A hand pull under a delivery cart releases its brakes through a flat steel link. The link slides on a pin, and this part holds that pin under the cart's deck.

- Deck: 3 mm steel plate; threads may be cut in it. The pin's axis is level, across the cart, 41 mm below the deck's underside.
- The pin is a shoulder screw with an M6 thread, whose shoulder bears on the face toward the link. Its nut needs access from the other side.
- On the link's side a connector of 18 mm diameter hangs from the deck, its centre 17.5 mm from that face.
- A cut-out in the deck starts 25 mm ahead of the pin.
- The hand's 75 N may reach the pin along the cart.
- 20 a year.

A plain angle does this job: laser-cut from 3 mm S235, folded once and zinc-plated. A milled block would cost more.

The upright leg is 40 mm wide, so it stays 5 mm behind the deck's cut-out. It has a 6.2 mm hole for the pin's thread, 41 mm below the deck, and ends 10 mm below that. The hand's force acts in the leg's own plane, where it is stiffest.

The foot turns away from the link, because the connector leaves only 8.5 mm on the other side. It is 28 mm long, with two 4.5 mm holes 26 mm apart for M4 screws into the deck. A force of 75 N at 41 mm gives 3.1 Nm, or about 120 N on one screw, which the deck's short threads carry.

CAD program (build123d, mm):

```python
"""Link guide. An angle under the deck, which carries the link's pin."""

import math
from build123d import *

Z_LOW = 370
DECK_T = 3
Z_DECK = Z_LOW - DECK_T
PULL_T = 3
PULL_W = 20
GUIDE_AT = (300, 326)
GUIDE_W = 40
GUIDE_FOOT = 28
GUIDE_SCREW = (13, 19)
CLEARANCE = {3: 3.4, 4: 4.5, 5: 5.5, 6: 6.6, 8: 9}
X, Y, Z = Vector(1, 0, 0), Vector(0, 1, 0), Vector(0, 0, 1)
SIDES = (-1, 1)
DOWN = (Align.CENTER, Align.CENTER, Align.MAX)


def at(origin, z=Z, x=None):
    """A place whose own z axis points along z."""
    return Location(Plane(Vector(origin), x_dir=x or (Y if abs(Vector(z).X) > 0.9 else X), z_dir=z))


def rounded_corner(before, corner, after, r):
    """Start, middle and end of the arc that rounds a corner."""
    a, b = (before - corner).normalized(), (after - corner).normalized()
    half = math.radians(a.get_angle(b)) / 2
    return corner + a * (r / math.tan(half)), corner + (a + b).normalized() * (r / math.sin(half) - r), corner + b * (r / math.tan(half))


def outline(points):
    """A face from corners (x, y) or (x, y, radius)."""
    if sum(p[0] * q[1] - q[0] * p[1] for p, q in zip(points, [*points[1:], points[0]])) < 0:
        points = points[::-1]
    spots = [Vector(p[0], p[1]) for p in points]
    corners = [rounded_corner(spots[k - 1], spots[k], spots[(k + 1) % len(spots)], p[2]) if len(p) > 2 and p[2] else (spots[k],) for k, p in enumerate(points)]
    edges = []
    for this, following in zip(corners, [*corners[1:], corners[0]]):
        if len(this) > 1:
            edges.append(Edge.make_three_point_arc(*this))
        if (this[-1] - following[0]).length > 1e-6:
            edges.append(Edge.make_line(this[-1], following[0]))
    return Face(Wire(edges))


def bent(points, t, r):
    """The section of a sheet t thick along a centre line, with inside radius r at each bend."""
    spots, sides = [Vector(*p) for p in points], ([], [])
    ways = [(b - a).normalized() for a, b in zip(spots, spots[1:])]
    for k, spot in enumerate(spots):
        a, b = ways[max(k - 1, 0)], ways[min(k, len(ways) - 1)]
        mitre, left = Z.cross(a + b) / (1 + a.dot(b)), a.cross(b).Z
        for side, sign in zip(sides, (1, -1)):
            p = spot + mitre * (sign * t / 2)
            side.append((p.X, p.Y, 0 if abs(left) < 1e-6 else r if left * sign > 0 else r + t))
    return outline(sides[0] + sides[1][::-1])


def pad(face, plane, start, end, mode=Mode.ADD):
    """Extrudes a sketch on a plane from start to end along the plane's normal."""
    extrude(plane.offset(start) * face, end - start, dir=plane.z_dir, mode=mode)


def drill(places, d, depth):
    """Holes that go down from the given places."""
    with Locations(*places):
        Cylinder(d / 2, depth, align=DOWN, mode=Mode.SUBTRACT)


mid, drop = PULL_T / 2, GUIDE_AT[1] - Z_DECK
with BuildPart() as guide:
    pad(bent([(-GUIDE_FOOT, -mid), (-mid, -mid), (-mid, drop - PULL_W / 2)], PULL_T, PULL_T), Plane.YZ, -GUIDE_W / 2, GUIDE_W / 2)
    drill([(s * GUIDE_SCREW[0], -GUIDE_SCREW[1], 0) for s in SIDES], CLEARANCE[4], PULL_T)
    drill([at((0, 0, drop), Y)], 6.2, PULL_T)

result = guide.part
```
